The drilling depth of a vertical mill is set with this nut: the operator winds it by hand along an upright M12 x 1.25 screw, and a knob on the descending quill lands on it. A second nut below locks it, and from that nut's top face as datum the knob must be stopped 12 mm up when both are at their lowest setting; the knob's underside is flat with a 13 mm hole round the screw. Depth should be adjustable to 0.1 mm by eye, the knob arrives with up to 0.92 kN, a housing wall stands 14.5 mm behind the screw's axis, hands and parts are oily and dusty, and production is 2,500 a year.

Fingers, a scale and a hard stop are all this nut needs to offer, so it is a round nut, turned, knurled and tapped from free-cutting steel bar.

It is 28 mm across, which leaves 0.5 mm to the wall behind it. That is nearly the largest rim that can turn there, and a large rim is easier to grip and to read. But oily fingers would slip on a smooth rim, most of all when the two nuts are tightened against each other. So it has a straight knurl of 0.8 mm pitch from 6 to 11 mm above its lower face, clear of the ticks, which end at 4.8 mm. The band is first turned to 27.5 mm, and rolling raises the crests by half the pitch, to 27.5 + 0.4 = 27.9 mm, so they stay within 28 mm. The lock nut has to be gripped as firmly, and its designer is asked for the same knurl from 1 to 5 mm above that nut's lower face.

One turn moves the stop 1.25 mm. Twenty ticks round the rim make that 1.25 / 20 = 0.0625 mm each, finer than the 0.1 mm asked for. Every fifth tick is longer, so the operator can count quarter turns.

The height of 12 mm puts the top face where the knob must stop at the lowest setting, and gives more than nine turns of thread. The knob bears on a ring from 13 to 27 mm: 920 N / 440 mm² = 2.1 MPa, so soft steel won't be dented.

The model, in OpenSCAD:

```openscad
// Micrometer nut.

$fn = 120;

TICK_D = 1;
TICK_DEPTH = 0.15;
TICK_MAJOR = 1.6;

nut_d = 28;
nut_h = 12;
hole = 12;
edge = 0.5;

scale_angles = [for (a = [9:18:351]) a];
scale_length = 3;
scale_major = 5;

knurl_d = 27.9;  // over the crests, rolled on a band turned to 27.5
knurl_pitch = 0.8;
knurl_ends = [6, 11];

// A sleeve along z, with both outer ends chamfered.
module sleeve(d, h, hole, edge) {
    r = d / 2;
    rotate_extrude()
        polygon([
            [hole / 2, 0],
            [r - edge, 0],
            [r, edge],
            [r, h - edge],
            [r - edge, h],
            [hole / 2, h]
        ]);
}

// The cutters for a scale on a rim of radius r, from z = 0 up.
module ticks(r, angles, length, major) {
    for (k = [0:len(angles) - 1])
        rotate([0, 0, angles[k]])
            translate([r - TICK_DEPTH + TICK_D / 2, 0, 0])
                cylinder(d = TICK_D, h = length * (k % major == 0 ? TICK_MAJOR : 1));
}

// The cutter for a straight knurl, d over its crests: all that lies outside its 90 degree teeth.
module knurl(d, pitch, ends) {
    count = round(PI * d / pitch);
    difference() {
        translate([0, 0, ends[0]])
            cylinder(d = d + 2, h = ends[1] - ends[0]);
        linear_extrude(height = ends[1] + 1)
            polygon([for (k = [0:2 * count - 1])
                (d / 2 - (k % 2) * pitch / 2) * [cos(180 * k / count), sin(180 * k / count)]]);
    }
}

difference() {
    sleeve(nut_d, nut_h, hole, edge);
    ticks(nut_d / 2, scale_angles, scale_length, scale_major);
    knurl(knurl_d, knurl_pitch, knurl_ends);
}
```
